Design the cap that tightens a cable gland on an outdoor box. Turned by spanner to about 4 N m, it must bend a ring of twelve plastic fingers inward by 1.9 mm, so that they squeeze a rubber plug, and it must hold that setting.

The gland, measured from its wall face: a hexagonal shoulder up to 5 mm, an M30 x 1.5 male thread up to 20.5 mm, then the fingers up to 32 mm. They are 26.4 mm across outside, with a 0.5 mm bevel at the tip. A 9 mm cable and a 4.1 mm wire leave through the middle, within a circle of 17.6 mm.

The axis is 26 mm above the roof. Rain, sun, -35 to +75 °C; flame-retardant. Yearly need: 100,000.

A 45 degree cone inside the cap moves the fingers in as far as the cap travels, so 1.9 mm of squeeze takes 1.25 turns of the 1.5 mm thread. The cone narrows from 30 to 20 mm, which leaves 1.2 mm round the wires.

When the cone first touches, 7 mm of thread is engaged; when tight, 8.9 mm. The thrust is about 4 / (0.2 x 0.03) = 670 N. Over half the thread's cylinder, 420 mm², that is 1.6 MPa. The cap then still stands 6.6 mm off the shoulder, so the rubber ends the travel and not the shoulder.

It is moulded in flame-retardant nylon on an unscrewing core. The 34 mm hexagon leaves about 1.8 mm of wall at the flats. Its corners are trimmed to 37 mm, and a round 30 mm nose follows where no spanner needs to grip.

The part in CadQuery (millimetres):

```python
"""Gland cap.

Its threaded rim lies on z = 0 and its nose points to +z, away from the box.
The rim stands CAP_Z from the gland's wall face when the cone first touches the fingers.
"""

import cadquery as cq

CAP_THREAD_D = 30
FINGER_D = 26.4
FINGER_END = 32
FINGER_BEVEL = 0.5
CAP_Z, CAP_L, CAP_HEX_L, CAP_AF, CAP_D = 13.5, 22.5, 19, 34, 37
CAP_NOSE_D, CAP_MOUTH_D, CAP_CHAMFER, CAP_DRAFT = 30, 20, 1, 0.75
CAP_CONE = FINGER_END - CAP_Z + FINGER_D / 2 - FINGER_BEVEL  # apex of the 45 degree cone that bears on the fingers


def turned(*profile):
    """A solid about z from (radius, z) points."""
    return cq.Workplane("XZ").polyline(profile).close().revolve(360, (0, 0, 0), (0, 1, 0))


thread, mouth, nose, corner = CAP_THREAD_D / 2, CAP_MOUTH_D / 2, CAP_NOSE_D / 2, CAP_D / 2
cap = (
    cq.Workplane("XY")
    .polygon(6, CAP_AF, circumscribed=True)
    .extrude(CAP_L, taper=CAP_DRAFT)
    .rotate((0, 0, 0), (0, 0, 1), 30)
    .intersect(turned((thread, 0), (corner - 1.5, 0), (corner, CAP_CHAMFER), (corner - 0.3, CAP_HEX_L - 2), (nose + 0.2, CAP_HEX_L), (nose, CAP_L),
                      (mouth + 0.1, CAP_L), (mouth, CAP_CONE - mouth), (thread, CAP_CONE - thread)))
    .faces(">Z")
    .edges()
    .fillet(1)
)

result = cap
```
